When a child twists the head, tail or jaw of a toy robot, this piece has to slip before the gears break. It sits on a knurled 3 mm shaft and drives an acetal drum round it. The drum is open on one side, 3 mm deep, and has 20 straight-sided notches inside, 9.15 mm from the axis at their bottoms and 8.7 mm at the crests between them. The motor brings 0.06 N m, which must pass, and the gear teeth bear 0.23; aim for 0.1 N m, both ways round. There is 4.3 mm of room along the shaft. It runs dry, and 300,000 a year are needed.

Slipping both ways at 0.1 N m calls for springs that are the same in both directions. Two arms run from one spoke, a quarter circle each, to a nose on either side. Each nose then lets go at 0.1 N m / 2 / 9 mm = 5.6 N along the drum.

Acetal bends again and again and slides dry on the drum, and moulding makes hub, spoke and springs in one piece. The arms taper from 1.9 mm at the spoke to 1.2 mm at the nose, which spreads the bending, and a 1 mm fillet eases the corner at the spoke.

The noses reach 9.18 mm, so they press into the notches by 0.03 mm and have no slack. Their flanks slope 22°, like those of the notches, and so bear on faces. The arms lie 0.4 mm inside the crests.

The hub is 4 mm long, with a 2.95 mm bore pressed on the shaft. The slip torque depends on friction and has to be tested.

CAD program (build123d, mm):

```python
"""Clutch spider. A hub that is pressed on the shaft, a spoke, and two tapered, springy arms with a shallow nose each."""

from math import cos, radians, sin, tan
from build123d import *

DRAFT = 0.6  # degrees, on ribs, bosses and bores
LEAD = 0.3  # lead-in chamfers


def post(x, y, root, tip, d):
    """A boss, or the core pin of a bore: d across at its tip, wider toward its root."""
    grown = d / 2 + abs(tip - root) * tan(radians(DRAFT))
    return Solid.make_cone(grown, d / 2, abs(tip - root), Plane((x, y, root), x_dir=(0.6, 0.8, 0), z_dir=(0, 0, tip - root)))


def lead_in(x, y, mouth, way, d, size=LEAD):
    """The chamfer of a hole that runs up (1) or down (-1) from its mouth."""
    return Solid.make_cone(d / 2 + size + 0.1, d / 2 - 0.2, size + 0.3, Plane((x, y, mouth - 0.1 * way), x_dir=(0.8, 0.6, 0), z_dir=(0, 0, way)))


def polar(r, angle, at=(0, 0)):
    return at[0] + r * cos(radians(angle)), at[1] + r * sin(radians(angle))


SHAFT = 3
DRUM_D = 21
DRUM_R = 8.7
NOTCH = 0.45
SPIDER_R, SPIDER_H, SPIDER_HUB, SPOKE, SPOKE_FILLET = 8.3, 3, 4, 4.4, 1
SPIDER_ARM = (1.9, 1.2)  # an arm's thickness at the spoke and at its nose
NOSE_FLANK, NOSE_HALF, NOSE_PRELOAD = 22, 17, 0.03  # the flanks' slope, which is the notches', half the angle that a nose spans, and how far it presses

tip, inside = DRUM_R + NOTCH + NOSE_PRELOAD, SPIDER_R - SPIDER_ARM[1]
foot = tip * cos(radians(NOSE_FLANK)) / cos(radians(NOSE_FLANK - NOSE_HALF))
with BuildPart() as spider:
    with BuildSketch() as outline:
        Circle(SPIDER_R)
        with PolarLocations(0, 2):
            Polygon((0, 0), polar(foot, -NOSE_HALF), (tip, 0), polar(foot, NOSE_HALF), align=None)
        with Locations((0, SPIDER_ARM[1] - SPIDER_ARM[0])):
            Circle(inside, mode=Mode.SUBTRACT)
        Polygon((0, 0), polar(DRUM_D, NOSE_HALF - 180), (0, -DRUM_D), polar(DRUM_D, -NOSE_HALF), align=None, mode=Mode.SUBTRACT)
        Rectangle(SPOKE, inside, align=(Align.CENTER, Align.MIN))
        fillet(outline.vertices().group_by(Axis.Y)[-1], SPOKE_FILLET)
    extrude(amount=SPIDER_H)
    add(post(0, 0, 0, SPIDER_HUB, SHAFT + 3.4))
    Hole((SHAFT - 0.05) / 2)
    add(lead_in(0, 0, 0, 1, SHAFT - 0.05), mode=Mode.SUBTRACT)

result = spider.part
```
